Behind the wall panel of an air shower, something must hold each aimable nozzle ball in place from the rear, press a sponge ring on it, and stop it from tilting much beyond 20°. Air enters the ball from this side, so its inlet must stay open.

All distances are from the ball's centre:
- Ball: 80 mm in diameter. Its inlet is a collar 58 mm across that ends 33 mm behind.
- Panel: its back is 6.8 mm in front of the centre, with a 90 mm hole. Three M4 screws come through on a 118 mm circle and take nuts 7 mm across flats.
- Sponge ring: 74 mm bore, 5 mm thick, middle 13.6 mm behind. Squeeze it by 25 to 40%.
- The filter's face is 63 mm behind.

The part stands in air that has already passed an H13 filter, so it must not shed particles. We build 3,600 nozzles a year.

Three jobs fall on one round cup: clamp, ring pocket and tilt stop. I spin it from 0.91 mm stainless 304, drill the flange and passivate it. Bare stainless has no plating to flake into the filtered air.

The 130 mm flange lies on the panel's back, with 4.5 mm holes for the M4 screws. From it the wall tapers inward to the pocket, which is 41.3 mm in radius at the ring's middle. The ball measures 37.6 mm there, so the 5 mm ring is pressed into 3.7 mm, a squeeze of 27%.

The cup ends in an inward lip, 16 mm behind the ball's centre, that backs the ring. Its edge has a radius of 37.2 mm. That clears the ball by 0.5 mm, and the inlet collar strikes it at just over 20° of tilt. A wider opening would let the ball tilt further. The 74 mm opening leaves the 58 mm inlet free, and the cup ends 46 mm short of the filter.

CAD program (FreeCAD, mm):

```python
"""Nozzle retainer."""

import math
import FreeCAD as App
import Part
from FreeCAD import Vector

THIN = 0.91
SKIN = 1.21
CLEAR = {3: 3.4, 4: 4.5, 5: 5.5, 6: 6.6, 8: 9}  # ISO 273 medium
NOZZLE_FLANGE = 130
BALL_SUNK = 8
NOZZLE_PCD = 118
RING_SEAT = 16
SEAT_R = 37.2
POCKET_R = 40.85
RETAINER_FOOT = 45


def polar(r, degrees):
    return r * math.cos(math.radians(degrees)), r * math.sin(math.radians(degrees))


def bolt_circle(d, count, start=0):
    return [polar(d / 2, start + 360 * k / count) for k in range(count)]


def outline(corners):
    """A closed face in the XZ plane through (x, z) or (x, z, radius)."""
    points = [Vector(c[0], 0, c[1]) for c in corners]
    turns = []
    for k, (point, corner) in enumerate(zip(points, corners)):
        radius = corner[2] if len(corner) > 2 else 0
        if radius:
            back = (points[k - 1] - point).normalize()
            on = (points[(k + 1) % len(points)] - point).normalize()
            half = math.acos(back.dot(on)) / 2
            leg = radius / math.tan(half)
            middle = (back + on).normalize() * (radius / math.sin(half) - radius)
            turns.append([point + back * leg, point + middle, point + on * leg])
        else:
            turns.append([point])
    edges = []
    for before, turn in zip(turns[-1:] + turns, turns):
        edges.append(Part.LineSegment(before[-1], turn[0]).toShape())
        if len(turn) > 1:
            edges.append(Part.Arc(*turn).toShape())
    return Part.Face(Part.Wire(edges))


def folded(path, t):
    """The section of a sheet that lies on the left of a path. Inside radii are t, or a corner's third number."""
    points = [Vector(p[0], p[1], 0) for p in path]
    ways = [(b - a).normalize() for a, b in zip(points, points[1:])]
    near, far = [], []
    for k, (point, corner) in enumerate(zip(points, path)):
        a, b = ways[max(k - 1, 0)], ways[min(k, len(ways) - 1)]
        across = point + Vector(-a.y - b.y, a.x + b.x, 0) * (t / (1 + a.dot(b)))
        inside, turn = corner[2] if len(corner) > 2 else t, a.cross(b).z
        radii = (0, 0) if abs(turn) < 1e-9 else (inside + t, inside) if turn > 0 else (inside, inside + t)
        near.append((point.x, point.y, radii[0]))
        far.append((across.x, across.y, radii[1]))
    return outline(near + far[::-1])


NOZZLE_SCREWS = bolt_circle(NOZZLE_PCD, 3, 90)


def make_nozzle_retainer():
    flange = BALL_SUNK - SKIN
    section = folded([(NOZZLE_FLANGE / 2, flange), (RETAINER_FOOT, flange, 3), (POCKET_R, -RING_SEAT, 2), (SEAT_R, -RING_SEAT)], THIN)
    ring = section.revolve(Vector(0, 0, 0), Vector(0, 0, 1), 360)
    for x, y in NOZZLE_SCREWS:
        ring = ring.cut(Part.makeCylinder(CLEAR[4] / 2, flange, Vector(x, y, 0)))
    return ring


result = make_nozzle_retainer()
Part.show(result)
```
